- The upper plate of a welded box boom that carries sheet steel at its tip.
- Datum: the swing axis, and the boom's top face. The side plates' inner faces are 268 mm apart.
- The sides' upper edge rises at 45° from 110 mm out and 75 mm down to 185 mm out, then runs level. A hood covers the boom from 2,375 mm on, where the top stays open.
- Pull along the plate: up to 50 kN at the root.
- An air hose and a cable enter at the root, 92 mm to the right, looking out along the boom, and 50 mm below the top. They hang in a slack loop between 335 and 725 mm, which a fitter must reach by hand.
- One per boom, 60 a year.

The slope and the level part are one piece of 6 mm S355, laser-cut and folded once by 45°. This puts no weld across the plate at the bend. It is 268 mm wide, fits between the sides and ends at 2,380 mm, just under the hood.

The hose and cable enter through a slot 50 mm wide, open at the slope's lower edge and 65 mm long.

Over the slack loop is a hand hole of 320 x 160 mm with 60 mm corner radii, centred at 560 mm. It leaves 108 mm of width, or 96 mm at the cover's screw holes. If the plate carried the whole 50 kN there, the stress would be 50,000 / (96 x 6) = 87 MPa. Six M6 threads round the hole hold a cover.

CAD program (build123d, mm):

```python
"""Boom top. x runs out from the swing axis, y to the left; the boom's top face lies at z = 2340."""

from build123d import *

HUB_D = 220
BOOM_Z, BOOM_H, BOOM_W, BOOM_T = 1840, 500, 280, 6
BOOM_TOP, BOOM_Y = BOOM_Z + BOOM_H, BOOM_W / 2
BOOM_IN = BOOM_Y - BOOM_T
ROOT_X = HUB_D / 2
ROOT_SLOPE = 75
TOP_END = 2380
WAY_Y = -92
GROMMET_D = 50
NOTCH_L = 65
HAND_HOLE_X, HAND_HOLE_L, HAND_HOLE_W, HAND_HOLE_LAP = 560, 320, 160, 24
SIDES = (-1, 1)


def outline(points, plane=Plane.XY):
    """A closed sketch through corners (x, y) or (x, y, fillet radius)."""
    with BuildSketch(plane) as sketch:
        Polygon(*[p[:2] for p in points], align=None)
        for x, y, radius in [p for p in points if len(p) == 3]:
            fillet(sketch.vertices().sort_by_distance((x, y, 0))[0], radius)
    return sketch.sketch


def oblong(w, h, radius=0, x=0, y=0, plane=Plane.XY):
    with BuildSketch(plane) as sketch:
        with Locations((x, y)):
            if radius:
                RectangleRounded(w, h, radius)
            else:
                Rectangle(w, h)
    return sketch.sketch


def folded(points, t, radius, plane=Plane.XY):
    """The section of a bent sheet that lies to the left of a line of corners."""
    line = [Vector(p) for p in points]
    lefts = [(b - a).normalized().rotate(Axis.Z, 90) for a, b in zip(line, line[1:])]
    near, far = [], []
    for p, a, b in zip(line, lefts[:1] + lefts, lefts + lefts[-1:]):
        q, turn = p + (a + b) * (t / (1 + a.dot(b))), a.cross(b).Z
        near.append((p.X, p.Y, radius + t * (turn > 0)) if turn else (p.X, p.Y))
        far.append((q.X, q.Y, radius + t * (turn < 0)) if turn else (q.X, q.Y))
    return outline(near + far[::-1], plane)


def boss(d, z0, z1, places=((0, 0),), mode=Mode.ADD):
    with Locations(*places):
        with Locations((0, 0, (z0 + z1) / 2)):
            Cylinder(d / 2, z1 - z0, mode=mode)


def pocket(d, z0, z1, places=((0, 0),)):
    boss(d, z0, z1, places, Mode.SUBTRACT)


def window(sketch, depth):
    extrude(sketch, depth, mode=Mode.SUBTRACT)


NOTCH = Location((ROOT_X, WAY_Y, BOOM_TOP - ROOT_SLOPE), (0, -45, 0))
HAND_HOLE_SCREWS = [(HAND_HOLE_X + x, s * (HAND_HOLE_W + HAND_HOLE_LAP) / 2) for x in (-150, 0, 150) for s in SIDES]

with BuildPart() as top:
    extrude(folded([(TOP_END, BOOM_TOP), (ROOT_X + ROOT_SLOPE, BOOM_TOP), (ROOT_X, BOOM_TOP - ROOT_SLOPE)], BOOM_T, 14, Plane.XZ), BOOM_IN, both=True)
    window(oblong(2 * NOTCH_L, GROMMET_D, 10, plane=Plane(NOTCH)), -BOOM_T)  # cable way
    window(oblong(HAND_HOLE_L, HAND_HOLE_W, 60, HAND_HOLE_X, plane=Plane.XY.offset(BOOM_TOP)), -BOOM_T)
    pocket(6, BOOM_TOP - BOOM_T, BOOM_TOP, HAND_HOLE_SCREWS)

result = top.part
```
